A plastic pool cleaner needs weight to sink and stand. Its tube leans forward at 45°, and a float pulls up with 2 N on the tube's upper side. Stations run up the tube axis from a datum 20 mm above the floor, over the centre of the sole. Fore and aft are measured from there too.

- Mass: 450 to 600 g, low down and mostly on the tube's underside. The whole cleaner must bear down inside a sole of 63 mm radius.
- Tube: 55 mm across up to a shoulder at 47, then 50.7 mm, with a key 5 by 1.5 mm on its upper side.
- A cover's sleeve, 55 mm outside, clamps it from above at 51.
- The foot below is 32 mm high. Its eight-sided rim, from 22 mm up, reaches 54 mm fore and aft.
- The cover's inside spans −62 to 113 mm fore and aft and ±61 mm across, at 33 mm above the floor. It narrows to −44 to 98 and ±41 mm at about 50 mm up, then to a 77 mm circle round the tube at station 100.
- No rust or stains in chlorinated water.
- 30,000 a year.

The room is small and oddly shaped, so the weight should be dense and cast to fit. Zinc die casting does both, and brass would cost more a kilogram. The casting is tumbled, then sealed with epoxy powder, because chlorinated water attacks bare zinc.

A ring round the tube carries it. A 4 mm seat, from 47 to 51, is clamped between the tube's shoulder and the cover's sleeve, and a keyway sets its angle. Bores on the tube have 0.4 mm of play a side, which leaves room for the coating.

A nose hangs from the ring on the tube's underside, opposite the float. Alone it would tip the cleaner forward. An apron 5.6 mm thick therefore spreads over the foot, 1 mm clear of it, and brings the weight back inside the sole.

Pockets open at the top hollow the nose, with walls of about 5 mm at its outer sides, so that it casts soundly. The mass comes to about 0.51 kg.

The part in build123d (millimetres):

```python
"""Ballast. z runs up the tube axis from the datum, as the stations do, and +x points to the tube's underside."""

import math
from build123d import *

LEAN = 45
AXIS_Z = 20  # height of the datum, where the tube axis crosses the upright axis of the sole
TUBE = Location((0, 0, AXIS_Z), (0, LEAN, 0))
PLAY = 0.3  # a side, so that sand washes out
DRAFT = 0.6
SLOPE = math.tan(math.radians(DRAFT))
S_INLET = 26
S_SEAT = 40
S_SOCKET = 47
S_SLEEVE = 51
S_NECK = 103
S_SHOULDER = 147
FOOT_TOP = 32
SOCKET_D = 55
BARREL_D = 48.6
SLIP = 0.15  # a side, between the cover's sleeve and the tube
KEY_W, KEY_H = 5, 1.5
SHROUD_SLEEVE_WALL = 2
S_BALLAST, S_CHIN, BALLAST_WALL, BALLAST_RING_D, BALLAST_PLAY = 84, 48.5, 5, 63, 0.4
NOSE_OUTLINE, NOSE_CHAMFER, NOSE_SHOULDER = ((56, 16), (40.5, 28.5), (12, 30)), 12, 28
NOSE_POCKET = ((34, 2.7), (50, 2.7), (50, 13), (38.5, 23), (18.5, 25), (31, 13.5))
APRON_Z, APRON_T = FOOT_TOP + 1, 5.6
APRON_OUTLINE = ((54, 24), (50, 51.5), (6, 50), (-29, 42), (-44, 18))  # as it lies over the foot


def turned(*points, plane=Plane.XZ):
    """A half section (radius, height) to revolve; a third number rounds that corner."""
    with BuildSketch(plane) as half:
        Polygon(*[p[:2] for p in points], align=None)
        for r, z, radius in (p for p in points if len(p) == 3):
            fillet(half.vertices().sort_by_distance((r, z, 0))[0], radius)
    return half.sketch


def level(z):
    """The level plane at a height over the floor, as a piece on the tube axis sees it."""
    return Plane(TUBE.inverse() * Pos(0, 0, z))


def barrel_r(s):
    return BARREL_D / 2 + (S_SHOULDER - s) * SLOPE


def mirrored(*points):
    """An outline from its half on the +y side."""
    return [*points, *[(x, -y) for x, y in reversed(points) if y]]


def keyway(bottom, top, side=SLIP):
    """The groove that takes the key of the tube; it narrows upward."""
    with BuildPart() as groove:
        grow = (top - bottom) * SLOPE
        with BuildSketch(Plane.XY.offset(bottom)), Locations((-barrel_r(bottom), 0)):
            Rectangle(2 * (KEY_H + PLAY), KEY_W + 2 * (grow + side))
        extrude(amount=top - bottom, taper=DRAFT)
    return groove.part


NOSE_X = NOSE_OUTLINE[0][0]
APRON_DROP = (APRON_Z - AXIS_Z) / math.cos(math.radians(LEAN))  # the station of the apron's underside on the tube axis
BALLAST_BOTTOM = ((-NOSE_X, APRON_DROP - NOSE_X), (S_CHIN - APRON_DROP, S_CHIN), (NOSE_X - NOSE_CHAMFER, S_CHIN), (NOSE_X + NOSE_CHAMFER, S_CHIN + 2 * NOSE_CHAMFER))
BALLAST_SIDE = (*BALLAST_BOTTOM, (BALLAST_BOTTOM[-1][0], S_NECK), (-NOSE_X, S_NECK))
BALLAST_BORE = ((SOCKET_D / 2 + BALLAST_PLAY + 1, -S_INLET), (SOCKET_D / 2 + BALLAST_PLAY, S_SOCKET, BALLAST_PLAY), (barrel_r(S_SOCKET) + BALLAST_PLAY + 0.1, S_SOCKET),
                (barrel_r(S_SOCKET) + BALLAST_PLAY, S_SLEEVE))

ring, clear = BALLAST_RING_D / 2, barrel_r(S_SLEEVE) + SLIP + SHROUD_SLEEVE_WALL + 2 * BALLAST_PLAY
with BuildPart() as pockets:
    with BuildSketch(Plane.XY.offset(S_SEAT)) as outline:
        Polygon(*NOSE_POCKET, align=None)
        fillet(outline.vertices(), 2)
    extrude(amount=S_BALLAST - S_SEAT + 1, taper=-1.2)
    with BuildSketch(Plane.XZ):
        Polygon(*BALLAST_SIDE, align=None)
        offset(amount=-BALLAST_WALL, kind=Kind.INTERSECTION)
    extrude(amount=NOSE_X, both=True, mode=Mode.INTERSECT)
    mirror(about=Plane.XZ)
with BuildPart() as ballast:
    # Nose, with a cheek on each side that runs down to the ring
    with BuildSketch(Plane.XY.offset(S_INLET)) as outline:
        Polygon(*mirrored(*NOSE_OUTLINE), align=None)
        fillet(outline.vertices(), 2)
    extrude(amount=S_BALLAST - S_INLET, taper=DRAFT)
    split(bisect_by=Plane((NOSE_SHOULDER, 0, S_BALLAST), z_dir=(S_BALLAST - S_SLEEVE, 0, NOSE_OUTLINE[-1][0] - NOSE_SHOULDER)))
    # Ring round the wide lower end of the tube, and the apron
    revolve(turned((0, -S_INLET), (ring + 1, -S_INLET), (ring, S_SLEEVE, 0.8), (0, S_SLEEVE)), Axis.Z)
    with BuildPart():
        for z, less in ((0, 0), (APRON_T, 1)):
            with BuildSketch(level(APRON_Z + z)) as outline, Locations((z * math.tan(math.radians(LEAN)), 0)):
                Polygon(*mirrored(*[(x - less * x / 100, y - less * y / 100) for x, y in APRON_OUTLINE]), align=None)
                fillet(outline.vertices(), 6)
        loft(ruled=True)
    with BuildSketch(Plane.XZ):
        Polygon(*BALLAST_SIDE, align=None)
    extrude(amount=NOSE_X, both=True, mode=Mode.INTERSECT)
    add(pockets.part, mode=Mode.SUBTRACT)
    # Its seat is clamped between the shoulder of the tube and the sleeve of the cover, and the key clocks it
    revolve(turned((0, -S_INLET), *BALLAST_BORE, (clear, S_SLEEVE, BALLAST_PLAY), (clear + 0.7, S_BALLAST), (0, S_BALLAST)), Axis.Z, mode=Mode.SUBTRACT)
    add(keyway(S_SOCKET, S_SLEEVE, PLAY), mode=Mode.SUBTRACT)

result = ballast.part
```
